Each main knob of a gas grill sits in a decorative ring on the brushed steel control panel. The ring frames the knob and hides the hole for the valve stem.

Datum: the panel's face, on the stem's axis.
- The knob is 59 mm across. Its back is hollow, 53 mm across inside the rim and 6 mm deep to the hub. Its rim stands 8 mm off the panel and moves 3 mm inward when pushed. It turns freely and must never touch the ring.
- A rubber grommet round the stem is 15 mm across and 1.5 mm high.
- The panel has pilot holes for two 4.2 mm sheet screws, 14 mm to each side. Their heads are 8 mm across and 3.5 mm high, and must be hidden by the knob.
- Neighbouring parts leave a circle of 100 mm free.
- Bright finish to match the knob. Rain, grease and cleaning agents.
- 6,000 a year.

At 6,000 a year a mould pays, while turning rings of this size from solid bar would throw most of the metal away. So it is die cast in zinc and chromed.

The ring is a shallow cup. Its well is 61 mm across at the floor, which leaves the 59 mm knob 1 mm all round. The floor is 2 mm thick, and the pushed knob stops 3 mm above it. The screw heads lie inside the knob's hollow rim, out of sight. A 17 mm hole in the middle clears the grommet.

The outer rim is 80 mm across and 7 mm high, 1 mm below the knob's edge at rest, so the knob seems to sit in it. A solid rim would be over 8 mm thick and would shrink and sink. I core it out from behind, which leaves walls of about 2 mm everywhere. All faces along the draw have draft, and the rim's edges are rounded by 0.8 mm, which also helps the chrome to cover.

The model, in CadQuery:

```python
"""Bezel."""

import cadquery as cq

CLEAR = 5
KNOB_D = 59
BEZEL_H, BEZEL_RIM, BEZEL_FLOOR, BEZEL_SCREW = 7, 10.5, 2, 14

knob_d = KNOB_D

well, foot, h = knob_d / 2 + 1, knob_d / 2 + BEZEL_RIM, BEZEL_H
rim = [(foot - 1, h), (well + 0.3, h)]
hollow = [(well + 2.2, h - 2), (foot - 2.7, h - 2)]
bezel = (
    cq.Workplane("XZ")
    .polyline([(8.5, 0), (well + 1.9, 0), *hollow, (foot - 2, 0), (foot, 0), *rim, (well, BEZEL_FLOOR), (8.6, BEZEL_FLOOR)])
    .close()
    .revolve(360, (0, 0, 0), (0, 1, 0))
)

# Round the rim, the hollow and the foot of the well
bezel = (
    bezel.edges("%CIRCLE")
    .filter(lambda e: e.Center().z > BEZEL_FLOOR / 2 and e.radius() > well - 1)
    .fillet(0.8)
)

# Tapered screw holes
screw_hole = cq.Solid.makeCone(CLEAR / 2, CLEAR / 2 + 0.1, BEZEL_FLOOR)
screw_holes = (
    cq.Workplane("XY")
    .pushPoints([(-BEZEL_SCREW, 0), (BEZEL_SCREW, 0)])
    .eachpoint(lambda loc: screw_hole.moved(loc))
)

result = bezel.cut(screw_holes)
```
